At the front of a guided air cylinder, a cover must seal the bore, let the piston rod through and stop the piston. The rod is 5.96 mm across and moves at up to 500 mm/s; separate guides carry the side load and let it wander by 0.015 mm. Measured from the body's front face, a retaining ring's inner face lies 2.5 mm deep, a 13 mm seat ends at 5.4 mm in a cone of 30° to the axis, and the 12 mm bore follows. The piston's bumper must meet a flat face 8.8 mm deep, with up to 750 N, and an air inlet begins at about 8.5 mm. Seals are a 6 x 9 x 2 mm U-ring and a 10 x 1 mm O-ring, for 1.0 MPa.

Because the guides hold the rod to within 0.015 mm, a 6.0 mm bore with 0.02 mm a side stays clear of side load. No separate bush is needed, and the greased rod runs in the chromated 6061-T6 itself.

The ring and the stop face fix the length at 6.3 mm, and the two seals share it end to end. The O-ring groove lies 0.8 mm from the inner face, on the 11.94 mm spigot and clear of the air inlet. The U-ring sits further out in a closed groove, 9 mm across and 2.2 mm wide, with a 1.2 mm land behind it to hold it against pressure. Overlapping the grooves would leave only 0.7 mm between their floors.

The collar is turned from bar, with the outside, bore and both grooves in one chucking, so that rod and seat stay concentric. Its 30° cone matches the body's and leaves 0.2 mm of float for fitting the ring.

CAD program (CadQuery, mm):

```python
"""Collar. The rod cover; z = 0 faces the piston."""

from math import radians, tan
import cadquery as cq

BORE = 12
SEAT_D, SEAT_DEPTH, SEAT_LEAN = 13, 5.4, 30  # cover seats
RING_MARGIN = 1.5
ROD_D = 6
COVER_PLAY, COVER_EDGE = 0.06, 0.2
COVER_FLOAT = 0.2  # end play that lets the ring spring in; the air holds each cover out against its ring
COLLAR_L = 6.3
GASKET_GROOVE_W = 1.3
GASKET_GROOVE_DEPTH = 0.8
GASKET_LAND = 0.8
ROD_SEAL_D = 9
ROD_SEAL_GROOVE_W = 2.2
ROD_SEAL_LAND = 1.2
RING_T = 1
SEAT_CONE_L = (SEAT_D - BORE) / 2 / tan(radians(SEAT_LEAN))
COVER_DEPTH = RING_MARGIN + RING_T
COVER_D, SPIGOT_D = SEAT_D - COVER_PLAY, BORE - COVER_PLAY
COVER_RIM_L = SEAT_DEPTH - COVER_DEPTH - COVER_FLOAT + COVER_PLAY / 2 / tan(radians(SEAT_LEAN))
ROD_SEAL_Z = COLLAR_L - ROD_SEAL_LAND - ROD_SEAL_GROOVE_W

rim = COLLAR_L - COVER_RIM_L
gasket_groove = (
    cq.Workplane("XY", origin=(0, 0, GASKET_LAND))
    .circle(BORE)
    .circle(BORE / 2 - GASKET_GROOVE_DEPTH)
    .extrude(GASKET_GROOVE_W)
)
rod_seal_groove = (
    cq.Workplane("XY", origin=(0, 0, ROD_SEAL_Z))
    .circle(ROD_SEAL_D / 2)
    .extrude(ROD_SEAL_GROOVE_W)
)
collar = (
    cq.Workplane("XZ")
    .polyline([(ROD_D / 2, 0), (SPIGOT_D / 2, 0), (SPIGOT_D / 2, rim - SEAT_CONE_L), (COVER_D / 2, rim),
               (COVER_D / 2, COLLAR_L), (ROD_D / 2, COLLAR_L)])
    .close()
    .revolve(360, (0, 0, 0), (0, 1, 0))
    .cut(gasket_groove)
    .cut(rod_seal_groove)
    .faces("<Z or >Z")
    .edges()
    .chamfer(COVER_EDGE)
)

result = collar
```
